We need a lid for a tilting camera housing on a drone, 100,000 a year. The lid also has to limit the tilt, because nothing else does.

Measure from the tilt axis, y to the rear, z up. The housing is an ABS box, 15.4 x 11.5 mm outside with 1 mm walls, and its open rim is at y 2.55. The joint has to be permanent, quick and free of glue near the lens. A flat cable 7.4 mm wide leaves the housing at the bottom edge. Its plug end is wider, at 12.5 mm, and is already on the cable when the lid goes on.

Two fixed faces can serve as stops. One is the belly's floor at z -6.5. The other is the underside of a crossbar at z 1.65, which lies between y 7.6 and 10.6. The camera must stop level, and again with its lens 45° down. A finger pushes it against either stop.

This lid has two jobs: to close the box for good and to stop the tilt at 0 and 45°. It is moulded in ABS like the housing, so that ultrasound can weld the two.

The plate is 1 mm thick with the housing's outline. A ridge 0.25 mm high runs round it over the middle of the rim and melts in the weld. Two ribs, 1.5 mm deep, enter the box with 0.1 mm at the sides and keep the ridge in place. A notch 8 mm wide in the lower edge is laid over the cable's neck, so the wide plug end never has to pass through.

Two heels at x ±5.4 reach back to y 7.25. Their undersides at z -6.5 rest on the floor when the camera is level. Their upper rear edges are at z -4.67. The weld melts the ridge and brings the lid 0.25 mm forward, so that the heels end at y 7 in the finished camera. Turned by 45° their upper edges rise to (7 - 4.67) x 0.707 = 1.65 and meet the crossbar. Without the extra 0.25 mm the heels would end at y 6.75, rise to (6.75 - 4.67) x 0.707 = 1.47, and stop the camera only at about 46.3°. The heels leave the cable free between them, and the mould draws them straight.

The part in build123d (millimetres):

```python
"""Camera back."""

import math
from functools import cache
from build123d import *

CAMERA_Z = 21.5
WALL = 1.0
SKIN = 1.0
DIRECTOR = 0.25  # the ridge that melts in an ultrasonic weld; it is drawn whole, with the seam open by so much
BELLY_Z = 14
CAMERA_WIDTH = 15.4
CAMERA_HEIGHT = 11.5
CAMERA_BACK = 2.8
TRUNNION_D = 3
FLEX_WIDTH = 7.4
RETAINER_Z = CAMERA_Z + TRUNNION_D / 2 + 0.15


def left_right(points):
    """The points of the right side, followed by those of the left."""
    return [*points, *((-x, y) for x, y in reversed(points))]


def box_points(x0, x1, y0, y1):
    return [(x0, y0), (x1, y0), (x1, y1), (x0, y1)]


def plan(points, inset=0.0, radius=0.0):
    """A polygon, moved in by inset, with rounded corners."""
    area = sum(x0 * y1 - x1 * y0 for (x0, y0), (x1, y1) in zip(points, [*points[1:], points[0]]))
    with BuildSketch() as outline:
        Polygon(*(points if area > 0 else points[::-1]), align=None)
        if inset:
            offset(amount=-inset, kind=Kind.INTERSECTION)
        if radius:
            fillet(outline.vertices(), radius)
    return outline.sketch


def drafted(outline, z, *steps):
    """The outline at height z, extruded up or down through steps of (height, taper); it narrows on its way."""
    way, reached = math.copysign(1, steps[0][0] - z), 0
    with BuildPart() as solid:
        face = outline.face()
        for height, taper in steps:
            extrude(face, abs(height - z) - reached, taper=taper)
            face, reached = solid.faces().filter_by(Plane.XY).sort_by(Axis.Z)[-1], abs(height - z)
        if way < 0:
            mirror(about=Plane.XY, mode=Mode.REPLACE)
    return Pos(Z=z) * solid.part


def energy_director(outline, z):
    """A ridge of 90 degrees that hangs from z along the middle of a wall; outline gives the wall's sketch at an inset."""
    with BuildPart() as ridge:
        add(drafted(outline(SKIN / 2 - DIRECTOR - 0.05), z, (z - DIRECTOR, 45)))
        add(drafted(outline(SKIN / 2 + 0.05), z - DIRECTOR, (z, 45)), mode=Mode.SUBTRACT)
    return ridge.part


CAMERA_FLOOR = -CAMERA_HEIGHT / 2
CAMERA_LID = CAMERA_BACK + SKIN


def camera_outline(inset=0.0):
    return plan(box_points(-CAMERA_WIDTH / 2, CAMERA_WIDTH / 2, CAMERA_FLOOR, -CAMERA_FLOOR), inset, 1.4 - inset * 0.8)


@cache
def make_camera_back():
    """The housing's lid. Its two heels rest on the belly panel when level, and meet the retainer at full tilt"""
    heel_end = 7  # in the finished camera: the weld brings the lid forward by DIRECTOR
    heel_top = (RETAINER_Z - CAMERA_Z) * math.sqrt(2) - heel_end
    heel_bottom = BELLY_Z + WALL - CAMERA_Z
    with BuildPart() as lid:
        with BuildSketch(Plane.XZ.offset(-CAMERA_BACK)):
            add(camera_outline())
        extrude(amount=-SKIN)
        add(Plane.ZX * Rot(Z=90) * energy_director(camera_outline, CAMERA_BACK))
        # The flex tail's neck is laid into this notch from below; its wide end stays outside
        with BuildSketch(Plane.XZ):
            with Locations((0, CAMERA_FLOOR)):
                Rectangle(FLEX_WIDTH + 0.6, 2.4)
        extrude(amount=-CAMERA_LID, mode=Mode.SUBTRACT)
        with BuildSketch(Plane.XZ.offset(-CAMERA_BACK)):
            with GridLocations(CAMERA_WIDTH - 3 * SKIN - 0.2, 1, 2, 1):
                RectangleRounded(SKIN, CAMERA_HEIGHT - 2 * SKIN - 0.2, 0.45)
        extrude(amount=1.5)
        with BuildSketch(Plane.XZ.offset(-CAMERA_BACK)):
            with Locations(*left_right([(5.4, (heel_top + heel_bottom) / 2)])):
                Rectangle(2.6, heel_top - heel_bottom)
        extrude(amount=CAMERA_BACK - heel_end - DIRECTOR)
    return lid.part


result = make_camera_back()
```
